The flooded tail of a submarine is built on two level plates, 25.4 mm apart. This is the lower one. x runs aft from the line through the two upright thruster tunnels, y from the middle.

- Skin: half ellipsoid from x = −630, 1,240 long, 520 radius, 4.8 thick; M6 screws hold it to the plate's edge.
- Front: welds to a frame ring at x = −599, inner radius 470. A pressure dome bulges through it to x = −405, where its radius is 130.
- Tunnels: 230 across, at y = ±205, welded in.
- Rudder servo: 70 mm threaded nose at x = 0, y = 0; 6 mm dowel 54 behind it; 200 N m peak.
- Fin spars, 25 mm: x = 150 and 400. Rudder bush, 36 mm: x = 460.
- Cross-spar bolts, M8: x = −380, y = ±420.
- Plane servo, linkage and their mounting plates: x = 205 to 378, |y| up to 240. The mounting plates are welded to this plate at both their ends.
- Aft end: x = 585, where a block for the stern buffer is welded between the two plates.
- One a year, sea water.

The tail's gear hangs on this plate and its twin, so one flat laser-cut profile sets all the positions. I use 12.7 mm of 5052-H32, which welds well, resists sea water and is thick enough for M6 threads in its edge.

The outline follows the inside of the skin, with twelve tapped edge holes square to it. The front is cut away round the dome. Tunnel holes have 0.1 mm of gap for welding.

The plane servo gets a well 173 mm long and 500 mm wide, with 20 mm corners. Beside its aft end about 46 mm of plate remains.

The rudder servo's nose passes a 70.4 mm hole and is clamped by a nut. Its dowel takes 200 N m / 0.054 m = 3.7 kN. The spar holes are reamed to 25.03 mm after welding, together with the other plate, so that the spars stand true. Two 90 mm openings lie ahead of the tunnels.

The model, in FreeCAD:

```python
"""Lower deck.

X counts from the hull's nose, so the line through the two tunnels lies at X = 5330.
The plate is drawn upside down: Z = 0 is its upper face in the submarine, and Z points down.
"""

import FreeCAD as App
import Part
from FreeCAD import Vector
from math import cos, hypot, pi, sin, sqrt

PORT, STARBOARD = SIDES = (-1, 1)
T3 = 3.04
T5 = 4.76
T13 = 12.7
T19 = 19.05
WELD_GAP = 0.1
HULL_R = 520
JOINTS_X = (1640, 2400, 4300, 4680)
RING_L = 38.1
DOME_R = 438
DOME_CROWN_R = 888
DOME_KNUCKLE_R = 78
DOME_SKIRT = 10
DOME_FLAT_R = 130
DOME_T = 25.4
DOME_CENTRE = sqrt((DOME_CROWN_R - DOME_KNUCKLE_R) ** 2 - (DOME_R - DOME_KNUCKLE_R) ** 2)
DOME_H = DOME_SKIRT + sqrt(DOME_CROWN_R**2 - DOME_FLAT_R**2) - DOME_CENTRE + DOME_T
RIB_IN_R = 470
SKIN_T = T5
TAIL_X = JOINTS_X[3] + 20
TAIL_L = 1240
TAIL_RIB_X = JOINTS_X[3] + RING_L + T13
FRAME_R = HULL_R - SKIN_T - 0.2
WEB_GAP = 25.4  # between this deck and its twin
WEB_MID, WEB_OUT = (WEB_GAP + T13) / 2, WEB_GAP / 2 + T13
TAIL_SCREWS_X = (4790, 5130, 5290, 5450, 5600, 5850)
SMALL_THROAT_D = 224
AFT_TUNNEL_X = 5330
AFT_TUNNEL_Y = 205
NOSE_THREAD = 70
STOCK_D = 25
BUSH_D = 36
STOCK_FIT = STOCK_D + 0.03
MID_PLANE_X = 4950
MID_BOLT_Y = 420
FIN_SPARS = ((5480, 560), (5730, 450))  # x, reach
RUDDER_X = 5790
SERVO_DOWEL_R = 54


def skin_r(x):
    """The skin's outer radius."""
    return HULL_R * sqrt(1 - (max(x - TAIL_X, 0) / TAIL_L) ** 2)


def skin_normal(x, y, z):
    return Vector(max(x - TAIL_X, 0) / TAIL_L**2, y / HULL_R**2, z / HULL_R**2).normalize()


def meridian(inset=0, count=32):
    """Points (x, r) on the tail from its tip to its rim, inset from the outer face."""
    points = []
    for t in (pi / 2 * k / count for k in range(count + 1)):
        n = hypot(cos(t) / TAIL_L, sin(t) / HULL_R)
        points.append((TAIL_X + (TAIL_L - inset / TAIL_L / n) * cos(t), (HULL_R - inset / HULL_R / n) * sin(t)))
    return points


PITCH = {3: 0.5, 4: 0.7, 5: 0.8, 6: 1, 8: 1.25, 10: 1.5, 12: 1.75, 16: 2, 20: 2.5}
CLEAR = {3: 3.4, 4: 4.5, 5: 5.5, 6: 6.6, 8: 9, 10: 11, 12: 13.5, 16: 17.5, 20: 22}


def through(x, y, d):
    return Part.makeCylinder(d / 2, T13 + 2, Vector(x, y, -1))


def tapped(at, d, depth, along, lead=3):
    """A blind hole at its nominal diameter, with the core hole running on below the thread."""
    thread = Part.makeCylinder(d / 2, lead + depth, at - along * lead, along)
    core = Part.makeCylinder((d - PITCH[d]) / 2, depth + 3 * PITCH[d], at, along)
    return [thread, core]


def dome_room(rib_x):
    """What a web of an end frame leaves free for the dome and its connector plate."""
    steps = ((-5, RIB_IN_R), (35, RIB_IN_R), (100, 410), (165, 260), (180, DOME_FLAT_R + 15), (DOME_H + T19 - T13 + 8, DOME_FLAT_R + 5))
    points = [Vector(rib_x + u, r, -1) for u, r in steps] + [Vector(rib_x + u, -r, -1) for u, r in steps[::-1]]
    return Part.Face(Part.makePolygon(points + points[:1])).extrude(Vector(0, 0, T13 + 2))


SMALL_TUNNEL_D = SMALL_THROAT_D + 2 * T3


def web(start, end):
    """A plate that fills the room inside the skin at a web's outer face, from x = start to end."""
    edge = [(x, sqrt(r * r - WEB_OUT**2)) for x, r in meridian(HULL_R - FRAME_R)[2:]]
    left = [Vector(x, v, 0) for x, v in edge]
    right = [Vector(x, -v, 0) for x, v in edge]
    curves = []
    for points in (left, right):
        curve = Part.BSplineCurve()
        curve.interpolate(points)
        curves.append(curve.toShape())
    outline = Part.Wire([
        curves[0],
        Part.LineSegment(left[-1], right[-1]).toShape(),
        curves[1],
        Part.LineSegment(right[0], left[0]).toShape(),
    ])
    room = Part.makeBox(end - start, 3 * HULL_R, T13 + 2, Vector(start, -1.5 * HULL_R, -1))
    return Part.Face(outline).extrude(Vector(0, 0, T13)).common(room)


def web_holes():
    """The tapped holes for the skin's screws in the edge of the web."""
    holes = []
    for x in TAIL_SCREWS_X:
        for s in SIDES:
            y = s * sqrt(skin_r(x) ** 2 - WEB_MID**2)
            along = skin_normal(x, y, WEB_MID) * -1
            start = Vector(x, y, WEB_MID - WEB_GAP / 2)
            holes += tapped(start + along * (SKIN_T + 0.4), 6, 17, along)
    return holes


DECK_END_X, WELL_X, WELL_Y = 5915, (5535, 5708), 250
SPAR_HOLES = [through(x, 0, STOCK_FIT) for x, _ in FIN_SPARS]  # reamed through both decks after welding; the spars are bonded in


def make_lower_deck():
    # room for the stern planes' servo and link
    well = Part.makeBox(WELL_X[1] - WELL_X[0], 2 * WELL_Y, T13 + 2, Vector(WELL_X[0], -WELL_Y, -1))
    corners = [e for e in well.Edges if e.BoundBox.ZLength > T13]
    well = well.makeFillet(20, corners)

    rounds = [(AFT_TUNNEL_X, 0, NOSE_THREAD + 0.4), (RUDDER_X, 0, BUSH_D)]
    for s in SIDES:
        rounds += [(AFT_TUNNEL_X, s * AFT_TUNNEL_Y, SMALL_TUNNEL_D + 2 * WELD_GAP), (5070, s * 75, 90), (MID_PLANE_X, s * MID_BOLT_Y, CLEAR[8])]
    dowel_hole = through(AFT_TUNNEL_X + SERVO_DOWEL_R, 0, 6.1)

    deck = web(TAIL_RIB_X, DECK_END_X)
    deck = deck.cut(dome_room(TAIL_RIB_X)).cut(well)
    for tool in [through(x, y, d) for x, y, d in rounds] + web_holes() + [dowel_hole] + SPAR_HOLES:
        deck = deck.cut(tool)
    return deck


result = make_lower_deck()
Part.show(result)
```
